Nine hand-set metering needles in a vacuum manifold each need a screw-in housing, 1,800 a year. Zero is the face it stands on: the M12 × 0.75 hole has a sealing floor at −6 mm and a 7 mm chamber down to −11 mm. Gas enters that chamber from the side, and must reach the needle above a soft jet, which has a 3.45 mm spigot from −9.45 to −8.2 mm and is pushed up from below by its O-ring. The needle has a 3.45 mm piston with an O-ring, and above it a 5 × 0.5 mm thread, 6 mm long; it travels 4 mm, and its thread's top ends at 14 mm. The piston's lower edge comes down to −6.2 mm. A stop nut with M8 × 0.75 thread goes on top. No grease may meet the gas.

Needle and jet must share one axis, so a single 3.5 mm reamed bore guides the piston and centres the jet's spigot, with 0.025 mm a side for both. The needle's thread is cut in the same chucking.

The housing is 316L, turned from 12.7 mm hexagon bar and electropolished. Its foot stops on the pocket's floor, where a 1 mm O-ring is squeezed to 0.75 mm; the thread above stays in air. A 4.8 mm neck reaches to −9.45 mm and forms the jet's upper stop, leaving 1.1 mm of chamber all round.

A 1.5 mm cross hole at −7.2 mm lets gas in. Its upper edge, at −6.45 mm, stays clear of the piston at its lowest. The greased thread starts above the sealing bore, on the air side of the piston's O-ring, and runs up to 14 mm, so the needle's thread stays engaged over its full length at both ends of travel.

The part in build123d (millimetres):

```python
"""Bonnet."""

from math import radians, tan
from build123d import *

PILOT_L = 1.9
RELIEF_L = 1.3
UNDERCUT = 1
TAP_SHORT = 1.2
BREAK = 0.3
GLAND = 0.75
RING_UNDER, STRETCH = 4, 0.3  # a foot's O-ring is so much smaller than its thread, and clings to its nose
CONE = tan(radians(30))  # hexagon chamfers
POCKET = 6
LEAD_IN = 0.4
VENT_D = 1.5
BONNET_HEX = 12.7
HEX_TOP = 6
BONNET_D = 8
BONNET_TOP = 14
BONNET_FOOT = 12
BONNET_NECK = 4.8
BONNET_BORE = 3.5
BORE_TOP = 2
INLET_Z = -7.2
CHAMBER = 11
SPINDLE_D = 5
SPINDLE_PITCH = 0.5
JET_RIM_H = 0.8
RIGHT = (1, 0, 0)
UP = (Align.CENTER, Align.CENTER, Align.MIN)


def thread(d, start, end, under=UNDERCUT):
    """Outline of a male thread, chamfered to its root at both ends."""
    return [(d - under, start), (d, start + under / 2), (d, end - under / 2), (d - under, end)]


def foot(d, depth, end=0):
    """Outline of a threaded foot: its nose stops on the pocket's floor and carries the O-ring, so the thread stays in air."""
    nose = d - RING_UNDER + STRETCH
    return [(nose, -depth), (nose, GLAND - depth), (d - UNDERCUT, GLAND - depth), *thread(d, PILOT_L - depth, end)]


BONNET_END = GLAND + JET_RIM_H - CHAMBER
STUD_LINE = [(BONNET_NECK, BONNET_END), (BONNET_NECK, -POCKET), *foot(BONNET_FOOT, POCKET), (BONNET_FOOT - UNDERCUT, RELIEF_L)]
GLAND_LINE = [(BONNET_D - UNDERCUT, HEX_TOP), *thread(BONNET_D, HEX_TOP + RELIEF_L, BONNET_TOP - PILOT_L), (BONNET_D - UNDERCUT, BONNET_TOP)]


def section(line):
    """The half section between an outline and the z axis."""
    with BuildSketch(Plane.XZ) as sketch:
        Polygon((0, line[0][1]), *[(d / 2, z) for d, z in line], (0, line[-1][1]), align=None)
    return sketch.sketch


def flats(across, z):
    """What is cut away round a hexagon."""
    with BuildSketch(Plane.XY.offset(z)) as sketch:
        Circle(across)
        RegularPolygon(across / 2, 6, major_radius=False, mode=Mode.SUBTRACT)
    return sketch.sketch


def hex_line(across, start, end):
    """Outline that chamfers the corners of hexagon bar."""
    land = across - BREAK
    over = land + 2 * UNDERCUT / CONE
    return [(land, start), (over, start + UNDERCUT), (over, end - UNDERCUT), (land, end)]


def hexagon(across, start, end):
    """Starts the piece being built with a length of chamfered hexagon bar."""
    revolve(section(hex_line(across, start, end)), Axis.Z)
    extrude(flats(across, start), end - start, mode=Mode.SUBTRACT)


def bore(d, start, end):
    """Cuts a round hole along the z axis of the piece being built."""
    with Locations((0, 0, start)):
        Cylinder(d / 2, end - start, align=UP, mode=Mode.SUBTRACT)


def radial(r, z):
    """A place on a round piece's +x side, looking outward."""
    return Plane((r, 0, z), z_dir=RIGHT)


with BuildPart() as bonnet:
    hexagon(BONNET_HEX, RELIEF_L, HEX_TOP)
    revolve(section(STUD_LINE + GLAND_LINE), Axis.Z)
    bore(SPINDLE_D - SPINDLE_PITCH, BORE_TOP, BONNET_TOP)
    bore(SPINDLE_D, BORE_TOP + TAP_SHORT, BONNET_TOP)
    with Locations((0, 0, BORE_TOP)):  # one reamed bore seals and guides the needle, below its thread, and centres the jet
        CounterSinkHole(BONNET_BORE / 2, BONNET_BORE / 2 + LEAD_IN, counter_sink_angle=60)
    with Locations(radial(0, INLET_Z)):
        Hole(VENT_D / 2)

result = bonnet.part
```
